This cover closes the shoulder of a robot arm over a motor and a moving cable loop. 300 a year.

Datum: the housing's flat rim; u across, v up, w outward, in mm.

- The rim is 15 wide. Its edge rounds (−142, 12) at about 152 sideways and 165 upward, then runs by corners near (184, 28), (170, −228), (120, −253), (−107, −275) and an inward one at (−184, −150).
- M5 threads, 12 deep: (−160, 171), (−222, 149), (−273, 87), (−279, −19), (−223, −106), (−156, −167), (−104, −268), (−31, −262), (42, −256), (114, −250), (170, −150), (176, −30), (−14, 121), (−100, 164), and about (56, 85), (131, 48).
- The motor reaches w = 124 near (−50, 7). A second motor's plug reaches w = 43 near (96, −52).
- The loop is 29 thick. Its middle line runs from (0, −152, −104) by corners at (0, −46, −66), (44, −152, 132) and (−150, −60, 180), each bent to radius 95, to (−150, 5, 0).
- IP54 on a flat gasket; workshop dust and splashes.

The cable loop reaches about 175 mm off the rim, so the cover is nearly 200 mm deep, yet it carries no load. At 300 a year a sand casting in A356 gives that depth in one piece without a press die.

The shape is built from flat faces and one shallow arch of 900 mm radius. Its side faces lean inward, so the pattern draws from the sand. Two faces form a valley that follows the rim's inward corner. The wall is 5 mm.

A 5 mm flange follows the rim's outline and is faced flat for the gasket. All sixteen screws go in square to it. Small cast pads give each screw place some stock, and a 10 mm spot face, 4.5 mm above the flange's gasket face, cuts a level seat for the head even where a sloping face comes close.

The model, in build123d:

```python
"""Shoulder cover. Its x, y and z run along u, v and w; z = 0 is its gasket face, 0.8 off the housing's rim. The housing is called the turret here; its outline, RIM and HATCH are in its own frame, with x outward and z up."""

import functools
import math
from typing import NamedTuple
from build123d import *

J2_FORWARD = 150
X, Y, Z = Vector(1, 0, 0), Vector(0, 1, 0), Vector(0, 0, 1)
STOCK = 3  # the usual allowance on machined cast faces; this cover has COVER_STOCK
DRAFT = math.tan(math.radians(1.2))
DRILL_POINT = 0.5 / math.tan(math.radians(70))
GASKET_SET = 0.8
CLEARANCE = {3: 3.4, 4: 4.5, 5: 5.5, 6: 6.6, 8: 9, 10: 11, 16: 18}
COUNTERBORE = {3: 6.5, 4: 8, 5: 10, 6: 11, 8: 15, 10: 17.5}


def box(u0, v0, u1, v1, r):
    """The corner circles of a rounded rectangle."""
    return [(u0 + r, v0 + r, r), (u1 - r, v0 + r, r), (u1 - r, v1 - r, r), (u0 + r, v1 - r, r)]


def square(side, r, u=0, v=0):
    return box(u - side / 2, v - side / 2, u + side / 2, v + side / 2, r)


def normals(circles):
    """The outward direction of the straight run that leaves each circle."""
    return [math.atan2(b[1] - a[1], b[0] - a[0]) - math.acos((a[2] - b[2]) / math.dist(a[:2], b[:2])) for a, b in zip(circles, circles[1:] + circles[:1])]


def inset(circles, by, least=1.0):
    """The same outline moved inward; no corner gets tighter than least."""
    if len(circles) == 1:
        return [(*circles[0][:2], circles[0][2] - by)]
    ways, moved = normals(circles), []
    for k, (u, v, r) in enumerate(circles):
        half = (ways[k] - ways[k - 1]) % math.tau / 2
        back = max(least - (r - by), 0) / math.cos(half) if r > 0 else 0
        moved.append((u - back * math.cos(ways[k] - half), v - back * math.sin(ways[k] - half), max(r - by, least) if r > 0 else r - by))
    return moved


def band(circles, plane=Plane.XY):
    """The outline of lines and arcs round circles (u, v, r), anticlockwise; r = 0 is a sharp corner, a negative r a hollow one."""
    if len(circles) == 1:
        return plane * Wire.make_circle(circles[0][2], Plane((*circles[0][:2], 0)))
    ways, edges = normals(circles), []
    rim = lambda c, a: (c[0] + c[2] * math.cos(a), c[1] + c[2] * math.sin(a))
    for k, c in enumerate(circles):
        sweep = (ways[k] - ways[k - 1]) % math.tau - (math.tau if c[2] < 0 else 0)
        if c[2]:
            edges.append(Edge.make_three_point_arc(rim(c, ways[k - 1]), rim(c, ways[k] - sweep / 2), rim(c, ways[k])))
        edges.append(Edge.make_line(rim(c, ways[k]), rim(circles[(k + 1) % len(circles)], ways[k])))
    return plane * Wire(edges)


def prism(plane, circles, start, end):
    return Solid.extrude(Face(band(circles, plane.offset(start))), plane.z_dir * (end - start))


def tapered(plane, *levels):
    """A solid ruled through (height, circles) levels."""
    return Solid.make_loft([band(circles, plane.offset(height)) for height, circles in levels], ruled=True)


def drafted(plane, circles, *ends, draft=DRAFT, edge=0, least=1.0):
    """A prism that is widest on the plane and leans in toward one end or two; edge rounds their rims."""
    solid = tapered(plane, *sorted([(0, circles)] + [(end, inset(circles, abs(end) * draft, least)) for end in ends]))
    rims = [e for e in solid.edges() if any(abs(plane.to_local_coords(e @ 0.5).Z - end) < 1e-3 for end in ends)]
    return solid.fillet(edge, rims) if edge else solid


def spun(at, way, profile):
    """A solid of revolution from (radius, distance along way) points."""
    plane = Plane(at, z_dir=way)
    return Solid.revolve(Face(Wire.make_polygon([plane.from_local_coords((r, 0, z)) for r, z in profile])), 360, Axis(at, way))


def grid(us, vs):
    return [(u, v) for u in us for v in vs]


def on(plane, points, level=0):
    return [plane.from_local_coords((u, v, level)) for u, v in points]


SIDE = Plane.YZ  # u = y, v = z, toward +x
PLAN = Plane.XY


class Drilled(NamedTuple):
    """Holes that start at the points and run along way. depth is that of the full diameter, or of the thread."""

    name: str
    points: list
    way: Vector
    d: float
    depth: float
    pitch: float = 0
    head: tuple = ()  # counterbore: diameter, depth
    reamed: bool = False
    lead: float = 0

    @property
    def drill(self):
        return round(self.d - self.pitch + 0.01, 1) if self.pitch else round(self.d - 0.2, 1) if self.reamed else self.d

    @property
    def drilled_depth(self):
        return self.depth + (2.5 * self.pitch if self.pitch else 1.0 * self.reamed)

    def solids(self):
        mouth = [(self.d / 2 + self.lead, 0), (self.d / 2, self.lead)] if self.lead else [(self.d / 2, 0)]
        top = [(self.head[0] / 2, 0), (self.head[0] / 2, self.head[1]), (self.d / 2, self.head[1])] if self.head else mouth
        pilot = [(self.drill / 2, self.depth), (self.drill / 2, self.drilled_depth)] if self.drill < self.d else []
        profile = [(0, 0), *top, (self.d / 2, self.depth), *pilot, (0, self.drilled_depth + self.drill * DRILL_POINT)]
        return [spun(p, self.way, profile) for p in self.points]

    def threads(self):
        return [{"male": False, "d": self.d, "pitch": self.pitch, "from": tuple(p), "to": tuple(p + self.way * self.depth)} for p in self.points if self.pitch]


class Bored(NamedTuple):
    """A round seat or face. cored: the hole that is there already; over: metal that stands above its mouth."""

    name: str
    at: Vector
    way: Vector
    d: float
    depth: float
    cored: float = 0
    lead: float = 0
    over: float = 0
    fit: bool = False

    def solids(self):
        r = self.d / 2
        above = [(r + self.lead, -self.over)] if self.over or not self.lead else []
        mouth = [(r + self.lead, 0), (r, self.lead)] if self.lead else []
        return [spun(self.at, self.way, [(0, -self.over), *above, *mouth, (r, self.depth), (0, self.depth)])]


class Milled(NamedTuple):
    """A face or pocket: all that stands within the outline, up to height above the plane, is cut away."""

    name: str
    plane: Plane
    outline: list
    height: float

    def solids(self):
        return [prism(self.plane, self.outline, 0, self.height)]


class Ring(NamedTuple):
    """A face between two radii, cut free for height along way."""

    name: str
    at: Vector
    way: Vector
    inner: float
    outer: float
    height: float

    def solids(self):
        return [spun(self.at, self.way, [(self.inner, 0), (self.outer, 0), (self.outer, self.height), (self.inner, self.height)])]


def cleared(name, points, way, d, depth, sunk=0):
    """Clearance holes for screws of size d, counterbored by sunk."""
    return Drilled(name, points, way, CLEARANCE[d], depth, head=(COUNTERBORE[d], sunk) if sunk else ())


def faced(name, at, way, height=STOCK + 1, size=700):
    """A face at the outside of a casting; way points out of the metal."""
    return Milled(name, Plane(at, z_dir=way), square(size, 40), height)


def machine(*features):
    """Cuts the faces and seats, and then the holes."""
    for kind in ((Milled, Ring), Bored, Drilled):
        if cuts := [solid for feature in features if isinstance(feature, kind) for solid in feature.solids()]:
            add(cuts, mode=Mode.SUBTRACT)


TURRET_BACK = -87
TURRET_REACH = 165
TURRET_PARTING = SIDE.offset(TURRET_BACK)
BARREL, BARREL_TIP = [(-J2_FORWARD, 548, 163), (-194, 374, -12)], [(-133, 557, 141), (-181, 408, -12)]  # with the hollow under it: at the back, and at TURRET_REACH
TURRET_CORNERS = [(-107, 282, 9), (120, 302, 10), (170, 326, 8), (184, 566, 6)]  # the outline's other corners
RIM_TILT = 20
RIM = Plane((46, 0, 540), x_dir=Y, z_dir=X.rotate(Axis.Y, -RIM_TILT))
HATCH_TILT = 25
HATCH = Plane((0, 93, 608), x_dir=X, z_dir=Z.rotate(Axis.X, -HATCH_TILT))
RIM_SCREWS = [(-160, 171), (-222, 149), (-273, 87), (-279, -19), (-223, -106), (-156, -167), (-104, -268), (-31, -262), (42, -256), (114, -250), (170, -150), (176, -30), (-14, 121), (-100, 164)]
HATCH_EDGE = Plane(HATCH.offset(GASKET_SET).intersect(RIM).position, x_dir=RIM.z_dir - HATCH.z_dir * RIM.z_dir.dot(HATCH.z_dir), z_dir=HATCH.z_dir)
HATCH_BEVEL = 90 - RIM.z_dir.get_angle(HATCH.z_dir)
RIM_BAR_HOLES = on(HATCH_EDGE, grid([5.5 * math.tan(math.radians(HATCH_BEVEL))], (-12, 72)), -5.5)
COVER_SCREWS = RIM_SCREWS + [tuple(RIM.to_local_coords(p))[:2] for p in RIM_BAR_HOLES]


def turret_prism(by=0, start=0):
    """The turret's outline drawn out along x past its rim, and moved in by so much."""
    length = TURRET_REACH - TURRET_BACK
    near, far = BARREL + TURRET_CORNERS, BARREL_TIP + inset(BARREL + TURRET_CORNERS, length * DRAFT)[2:]
    whole = tapered(TURRET_PARTING, (0, inset(near, by, 3)), (length, inset(far, by, 3)))
    return whole.split(TURRET_PARTING.offset(start), Keep.TOP) if start else whole


COVER_FLANGE = 5
SHOULDER_WALL = 5
COVER_STOCK = 2
COVER_CORNERS = dict(A=(-138, 155, 134), B=(-85, 129, 199), C=(-1, 23, 197), D=(49, -223, 116), E=(-83, -235, 154), F=(-115, -157, 190), G=(-140, -108, 191), H=(-198, -47, 191),
                     I=(-225, -30, 156), J=(-254, 73, 74), L=(-215, 142, 5), M=(-268, 59, 5), N=(-250, -50, 5), O=(-168, -135, 5), P=(-107, -256, 5),
                     Q=(-165, 162, 5), R=(170, 20, 5), S=(-87, 148, 5), T=(158, -226, 5))
COVER_FACETS = ["JHB", "BHF", "MNI", "LMJ", "PET", "LAQ", "QAS", "SBR", "BCR", "CTR", "CTD", "ETD"]
COVER_VALLEY = ["NOH", "OPG"]
COVER_CROWN = ("FCD", 900)  # one facet is arched about an axis parallel to its first edge: corners, radius
COVER_SEAT, COVER_PAD = COVER_FLANGE - 0.5, 9  # a spot face under each screw: its level, and the cast pad that gives it stock
COVER_CUTS = dict(rim=faced("rim", (0, 0, 0), -Z, 8), screws=cleared("rim screws", on(PLAN, COVER_SCREWS, COVER_SEAT + 10), -Z, 5, COVER_SEAT + 11, 10))


def facet(name, by):
    a, b, c = (Vector(COVER_CORNERS[k]) for k in name)
    normal = (b - a).cross(c - a).normalized()
    normal *= math.copysign(1, normal.dot(a - Vector(-50, -20, 0)))
    return Plane(a - normal * by, z_dir=normal)


def faceted(by, floor):
    """The cut stone of the shoulder cover, its faces moved in by so much."""
    stone = prism(PLAN, square(800, 1), floor, 300)
    for name in COVER_FACETS:
        stone = stone.split(facet(name, by), Keep.BOTTOM)
    valley = prism(PLAN, square(900, 1), floor - 1, 301)
    for name in COVER_VALLEY:
        valley = valley.split(facet(name, by), Keep.TOP)
    (a, b, c), radius = (Vector(COVER_CORNERS[k]) for k in COVER_CROWN[0]), COVER_CROWN[1]
    along = (b - a).normalized()
    chord = c - a - along * along.dot(c - a)
    centre = a + chord / 2 - facet(COVER_CROWN[0], 0).z_dir * math.sqrt(radius ** 2 - chord.length ** 2 / 4)
    return stone.cut(valley) & Solid.make_cylinder(radius - by, 1200, Plane(centre - along * 600, x_dir=chord, z_dir=along))


@functools.cache
def rim_outline(by):
    """The turret's outline in the plane of its rim."""
    return RIM.to_local_coords(next(f for f in turret_prism(by).split(RIM, Keep.BOTTOM).faces() if f.normal_at().dot(RIM.z_dir) > 0.999))


@functools.cache
def shoulder_cover_skin():
    with BuildPart() as skin:
        add(Solid.extrude(Pos(0, 0, -COVER_STOCK) * rim_outline(0), Z * (COVER_STOCK + COVER_FLANGE)))
        add(faceted(0, COVER_FLANGE - 1))
        add([drafted(PLAN.offset(COVER_SEAT), [(u, v, COVER_PAD / 2)], COVER_STOCK) for u, v in COVER_SCREWS])
    return skin.part


def shoulder_cover_room():
    return faceted(SHOULDER_WALL, -COVER_STOCK)


with BuildPart() as cover:
    add(shoulder_cover_skin())
    add(shoulder_cover_room(), mode=Mode.SUBTRACT)
    machine(*COVER_CUTS.values())

result = cover.part
```
